A patrol robot charges through a nylon panel on its nose. The panel covers an opening in an aluminium frame, and water must not get in between them.

- The opening is two rectangles laid over each other on one centre, 150 × 56 mm and 206 × 32 mm, with 5 mm corners.
- The panel is held by M4 screws. Measured from that centre, they are at 0 and ±68 mm across, 41 mm up and 43 mm down, and at ±117 mm across, 18 mm up and 20 mm down.
- Once the panel is tight, a recess in its back leaves 1.0 mm for the seal.
- Protection is IP55, with water jets from ahead, at -10 to 45 °C.
- The panel comes off for service, and the seal should stay on it.
- 60 a year.

Screw holes are leaks, so the seal runs as one closed band between the opening and the screws. It starts 1.5 mm outside the opening's edge and is 5 mm wide. That leaves more than 4 mm to the nearest screw hole, so no hole has to be cut in the band.

The material is closed-cell foam 1.5 mm thick. In a gap of 1.0 mm it is squeezed by a third, which takes up unevenness in a nylon panel without bowing it between its screws. An adhesive back keeps it on the panel.

The outline follows the stepped opening, with rounded outer corners. At 60 a year it is laser-cut from sheet, since a cutting die would save nothing.

The part in FreeCAD (millimetres):

```python
"""Panel gasket."""

import FreeCAD as App
import Part
from FreeCAD import Vector

GASKET_T = 1.5
PANEL_WINDOWS = ((150, 56), (206, 32))


def rounded_plate(width, height, radius):
    """A plate centred on the origin, with its upright edges rounded."""
    plate = Part.makeBox(width, height, GASKET_T, Vector(-width / 2, -height / 2, 0))
    upright = [e for e in plate.Edges if e.BoundBox.ZLength > GASKET_T / 2]
    return plate.makeFillet(radius, upright)


def panel_seal(play=0):
    """A band round the opening behind the panel, inside its screws."""
    outer, inner = [
        [rounded_plate(width + 2 * grow, height + 2 * grow, 5 + grow)
         for width, height in PANEL_WINDOWS]
        for grow in (6.5 + play, 1.5 - play)
    ]
    band = outer[0].fuse(outer[1]).removeSplitter()
    opening = inner[0].fuse(inner[1]).removeSplitter()
    return band.cut(opening).removeSplitter()


def make_panel_gasket():
    return panel_seal()


result = make_panel_gasket()
Part.show(result)
```
